When a robot's supply fails, a fitter opens this closure with bare fingers and puts a spanner on the motor's shaft. It fits an opening in the rear cover: from the cover's outer face inward, a 26 mm bore 2.2 mm deep for a 23 x 1.5 mm O-ring, then an M25 x 1 thread to 6.5 mm. The shaft's tail, 13.6 mm across, turns at 3,000 rpm on the same axis and stands 8 mm out of that face; the closure must keep out dust and splashes and stay shut under vibration, and 20,000 are needed a year.

Everything here is round and the thread is fine, so the plug is turned from 6061-T6 bar, with no die to pay for.

A 23.4 mm neck, 2.2 mm long, carries the O-ring. In the 26 mm bore the ring has 1.3 mm of room for its 1.5 mm cord, a squeeze of 13%. That seals, and its friction holds the plug, yet fingers can still turn it. The thread behind the neck is 4.3 mm long.

An 18 mm bore runs to a 3 mm end wall. It clears the turning tail by 2.2 mm all round and by 7 mm at the end. The body stands 18 mm out of the cover, long enough for thumb and fingers. Its rim is 32.5 mm across, 2 mm more than the body, and has a shallow groove.

CAD program (CadQuery, mm):

```python
"""Plug. Closes the cover over the release hexagon; it is turned by hand, and its O-ring's friction keeps it shut. Origin on its shoulder."""

import cadquery as cq

PLUG_D, PLUG_RIM_D, PLUG_RIM_L, PLUG_L = 30.5, 32.5, 4, 18
RIM_GROOVE_AT, RIM_GROOVE_W, RIM_GROOVE_DEPTH = 2.2, 1, 0.5
PLUG_THREAD = 25
PLUG_THREAD_L = 6.5
PLUG_BORE = 18
PLUG_NECK_D = 23.4
PLUG_NECK_L = 2.2


def half_section(*corners):
    """(radius, z) corners, to be revolved about Z."""
    return cq.Workplane("XZ").polyline(corners).close()


def ring_section(inner_d, outer_d, z0, z1):
    return half_section((inner_d / 2, z0), (outer_d / 2, z0), (outer_d / 2, z1), (inner_d / 2, z1))


r, body_r, rim_r = PLUG_THREAD / 2, PLUG_D / 2, PLUG_RIM_D / 2
rim, floor = -PLUG_L + PLUG_RIM_L, -PLUG_L + 3
plug = half_section(
    (0, -PLUG_L), (rim_r - 0.8, -PLUG_L), (rim_r, -PLUG_L + 0.8), (rim_r, rim), (body_r, rim), (body_r, 0), (PLUG_NECK_D / 2, 0), (PLUG_NECK_D / 2, PLUG_NECK_L),
    (r, PLUG_NECK_L), (r, PLUG_THREAD_L - 0.7), (r - 0.7, PLUG_THREAD_L), (PLUG_BORE / 2, PLUG_THREAD_L), (PLUG_BORE / 2, floor), (0, floor),
).revolve(360, (0, 0, 0), (0, 1, 0))
groove = ring_section(
    PLUG_RIM_D - 2 * RIM_GROOVE_DEPTH, PLUG_RIM_D + 1, RIM_GROOVE_AT - PLUG_L, RIM_GROOVE_AT + RIM_GROOVE_W - PLUG_L
).revolve(360, (0, 0, 0), (0, 1, 0))

result = plug.cut(groove)
```
